The case is the body of a leaf shutter. It carries the iris and keeps out light and dust. 1,000 a year.

Places are radius/angle from the lens axis, anticlockwise seen from the film; z runs toward the film from the case's rear face.

- Mechanism plate, 53.95 mm across, and iris cover: stacked up to z -2.1.
- Iris: 47.6 mm across, 1.1 mm high. Five 1 mm leaf pivots from 19.7/40.5. Drive pins, 1 mm, at 20.2/234 and 20.2/241, stopped after 34° clockwise.
- M1.6 screws, in threes: plate 25.5/110, cover 25.4/40, mount 17.55/5.5. Singles: 17.7/305.5, 26.2/135, 26.2/324.
- Mount: 32.47 mm spigot, flange at z 1.3. Rings of 38.5 mm bore turn beneath it, from z 0.05.
- Click pins, 1.5 mm: 27/196.5, 26/291.4. Peg, 1.2 mm: 25.1/208, moving 8° clockwise.
- Through the wall: cocking arm, 10 mm wide, stopped at 312.3° and 346.6°; release, 3 mm, at 138°, swinging 8.5° clockwise about 22.6/138; cable socket, 4 mm, at 159°; flash sleeve, 3.02 mm, at 222.5°, z -5.8, earthed through the case to the plate; M1.6 key screw, at 222.5°, z -2.35, reaching into notches in plate and cover.
- Speed ring turns at z -9.5.
- Scales on the outside, a mark every 6.8°: eleven speeds from 234.4° to 302.4°, centred on z -7.7; six stops from 254.8° to 288.8°, centred on z -4.3.

Nearly everything here is round about one axis, so I turn the case from aluminium 6061-T6, then mill, drill and tap it. Black anodising stops reflections. The bores for the plate and the mount's spigot, the holes for the leaf pivots and the flash sleeve, and the plate screws' counterbores are masked from it: the fits keep their size, and the flash's earth, which the oxide would block, runs from the sleeve through the case and those screws to the plate.

A 54 mm bore takes the plate with 0.05 mm of play, and a 57.1 mm outside leaves a 1.55 mm wall. The bore ends at a ledge for the cover. Behind it lies the iris room, 47.7 mm across, which leaves 0.8 mm of metal beside the plate's screw holes. Its floor is 0.95 mm thick, with reamed 0.99 mm holes that grip the leaf pivots.

The slots do two jobs. A 1.15 mm wide arc lets the iris drive pins through, and its ends stop them. The opening in the front rim does the same for the cocking arm.

On the back, a 38.3 mm hub, 1.3 mm high, centres the rings and carries the mount's flange. The plate screws' heads are sunk 0.6 mm, so that the rings pass over them.

The model, in FreeCAD:

```python
"""Case."""

import FreeCAD as App
import Part
from FreeCAD import Vector
from math import atan2, cos, degrees, radians, sin, tan

MOUNT_THREAD = 32.5
PIN = 1.0
SCREW = 1.6
SCREW_HOLE = 1.7
HEAD_HOLE = 2.7
THIN = 0.6
PLAY = 0.05
PIN_SEAT = PIN - 0.01
FOOT = 26.7
BACK = 36.1
FLANGE_Z = 37.4
LEVER_Z = 27.7
DECK = 31
LEDGE = 34
FLOOR = 35.15
MOUNT_LOCK = (17.7, 305.5)
HUB_R, MOUNT_SCREW_R = 19.15, 17.55
MOUNT_SCREWS = [(MOUNT_SCREW_R, MOUNT_LOCK[1] + 60 + 120 * k) for k in range(3)]
CASE_R = 28.55
BORE_R = 27
IRIS_ROOM_R = 23.85
CASE_SCREWS, COVER_SCREWS = ([(r, first + 120 * k) for k in range(3)] for r, first in ((25.5, 110), (25.4, 40)))
FLASH_AT, FLASH_Z, KEY_Z, KEY_DEPTH = 222.5, 30.3, 33.75, 2.6
FLASH_SEAT = 3
CABLE = (32.7, 159)
CABLE_W = 4
STEP, POINTER_AT, TIMES, STOPS, SET_TIME = 6.8, 268.4, 11, 6, 5
TIME_TICKS = [POINTER_AT + STEP * (k - SET_TIME) for k in range(TIMES)]
STOP_TICKS = TIME_TICKS[3:3 + STOPS]
TICK_ROWS, TICK_BALL, TICK_DEPTH = ((TIME_TICKS, 27.6, 29.2), (STOP_TICKS, 31, 32.6)), 1, 0.12
IRIS_TURN = STEP * (STOPS - 1)
COUPLING_PINS = [(20.2, 234), (20.2, 241)]
SYNC_TURN = 8
STOP_SCREWS = [(26.2, 324), (26.2, 135)]
RUN_OUT_D = 1.9
RUN_OUT = 0.45
APERTURE_CLICK = (27, 196.5)
SYNC_CLICK = (26, 291.4)
PEG = (25.1, 208)
PEG_D = 1.2
CLICK_D = 1.55
BLADES = 5
IRIS_AT = 40.5
LEAF_PIVOT_R = 19.7
COCKING_AT = 312.3
STROKE = 34.3
ARM_W = 10
RELEASE = (22.6, 138)
RELEASE_TURN = 8.5
FINGER_W = 3


def polar(radius, angle):
    return Vector(radius * cos(radians(angle)), radius * sin(radians(angle)), 0)


def at(tool, place, z=0):
    """A tool moved to a place, with x pointing away from the lens axis."""
    return tool.translated(Vector(place[0], 0, z)).rotated(Vector(0, 0, 0), Vector(0, 0, 1), place[1])


def round_the_axis(place, count=BLADES):
    return [(place[0], place[1] + 360 / count * k) for k in range(count)]


def band(inner, outer, start, end):
    """A part of a ring, between two angles."""
    middle = (start + end) / 2
    edges = [
        Part.LineSegment(polar(inner, start), polar(outer, start)),
        Part.Arc(polar(outer, start), polar(outer, middle), polar(outer, end)),
        Part.LineSegment(polar(outer, end), polar(inner, end)),
        Part.Arc(polar(inner, end), polar(inner, middle), polar(inner, start)),
    ]
    return Part.Face(Part.Wire([e.toShape() for e in edges]))


def arc_slot(place, turn, width):
    """The slot in which a pin at a place turns about the lens axis."""
    start, end = sorted((place[1], place[1] + turn))
    middle = (start + end) / 2
    r, half = place[0], width / 2

    def tip(angle, side):
        return polar(r, angle) + polar(half, angle + side * 90)

    edges = [
        Part.Arc(polar(r + half, start), polar(r + half, middle), polar(r + half, end)),
        Part.Arc(polar(r + half, end), tip(end, 1), polar(r - half, end)),
        Part.Arc(polar(r - half, end), polar(r - half, middle), polar(r - half, start)),
        Part.Arc(polar(r - half, start), tip(start, -1), polar(r + half, start)),
    ]
    return Part.Face(Part.Wire([e.toShape() for e in edges]))


def bores(body, d, places, low, high):
    """Holes along the lens axis, between two heights."""
    hole = Part.makeCylinder(d / 2, high - low)
    for place in places:
        body = body.cut(at(hole, place, low))
    return body


LEAF_PIVOTS = round_the_axis((LEAF_PIVOT_R, IRIS_AT))

bore, hub, foot, ledge, floor = MOUNT_THREAD / 2, FLANGE_Z - BACK, FOOT - BACK, LEDGE - BACK, FLOOR - BACK
profile = [(bore, hub), (bore, floor), (IRIS_ROOM_R, floor), (IRIS_ROOM_R, ledge), (BORE_R, ledge), (BORE_R, foot), (CASE_R, foot),
           (CASE_R, -0.2), (CASE_R - 0.2, 0), (HUB_R, 0), (HUB_R, hub), (bore, hub)]
case = Part.Face(Part.makePolygon([Vector(r, 0, z) for r, z in profile]))
case = case.revolve(Vector(0, 0, 0), Vector(0, 0, 1), 360)

# The openings in the front rim: for the cocking arm, the release and the cable socket.
arm = degrees(atan2(ARM_W / 2, CASE_R))
cocking = band(BORE_R - 2, CASE_R + 2, COCKING_AT - arm, COCKING_AT + STROKE + arm).extrude(Vector(0, 0, LEVER_Z - FOOT))
case = case.cut(cocking.translated(Vector(0, 0, foot)))
pressed = FINGER_W / 2 + (CASE_R - RELEASE[0]) * tan(radians(RELEASE_TURN))
release = Part.makeBox(6, FINGER_W / 2 + pressed, LEVER_Z - FOOT, Vector(-3, -pressed, 0))
case = case.cut(at(release, (CASE_R - 1, RELEASE[1]), foot))
socket = Part.makeBox(6, CABLE_W + PLAY, DECK - FOOT, Vector(-3, -(CABLE_W + PLAY) / 2, 0))
case = case.cut(at(socket, (CASE_R - 1, CABLE[1]), foot))

case = case.cut(arc_slot(PEG, -SYNC_TURN, PEG_D + 0.2).extrude(Vector(0, 0, ledge)))
# Its ends stop the iris.
coupling_turn = COUPLING_PINS[0][1] - COUPLING_PINS[1][1] - IRIS_TURN
case = case.cut(arc_slot(COUPLING_PINS[1], coupling_turn, PIN + 0.15).extrude(Vector(0, 0, ledge)))

case = bores(case, SCREW_HOLE, CASE_SCREWS, ledge, 0)
case = bores(case, HEAD_HOLE, CASE_SCREWS, -THIN, 0)
case = bores(case, CLICK_D, [APERTURE_CLICK, SYNC_CLICK], ledge, 0)
case = bores(case, SCREW, [*STOP_SCREWS, *COVER_SCREWS, *MOUNT_SCREWS, MOUNT_LOCK], ledge, hub)
case = bores(case, RUN_OUT_D, STOP_SCREWS, -RUN_OUT, 0)
case = bores(case, PIN_SEAT, LEAF_PIVOTS, floor, 0)

for d, z, depth in ((FLASH_SEAT, FLASH_Z, 1.6), (SCREW, KEY_Z, KEY_DEPTH)):
    hole = Part.makeCylinder(d / 2, depth + 0.1, Vector(-(depth + 0.1) / 2, 0, 0), Vector(1, 0, 0))
    case = case.cut(at(hole, (CASE_R - depth / 2, FLASH_AT), z - BACK))

for angles, low, high in TICK_ROWS:
    ball, half = TICK_BALL / 2, (high - low) / 2
    x, y, _ = polar(ball, 45)
    bottom, top = Vector(0, 0, -half - ball), Vector(0, 0, half + ball)
    edges = [
        Part.Arc(bottom, Vector(x, 0, -half - y), Vector(ball, 0, -half)),
        Part.LineSegment(Vector(ball, 0, -half), Vector(ball, 0, half)),
        Part.Arc(Vector(ball, 0, half), Vector(x, 0, half + y), top),
        Part.LineSegment(top, bottom),
    ]
    tick = Part.Face(Part.Wire([e.toShape() for e in edges]))
    tick = tick.revolve(Vector(0, 0, 0), Vector(0, 0, 1), 360)
    for a in angles:
        case = case.cut(at(tick, (CASE_R + ball - TICK_DEPTH, a), (low + high) / 2 - BACK))

result = case
Part.show(result)
```
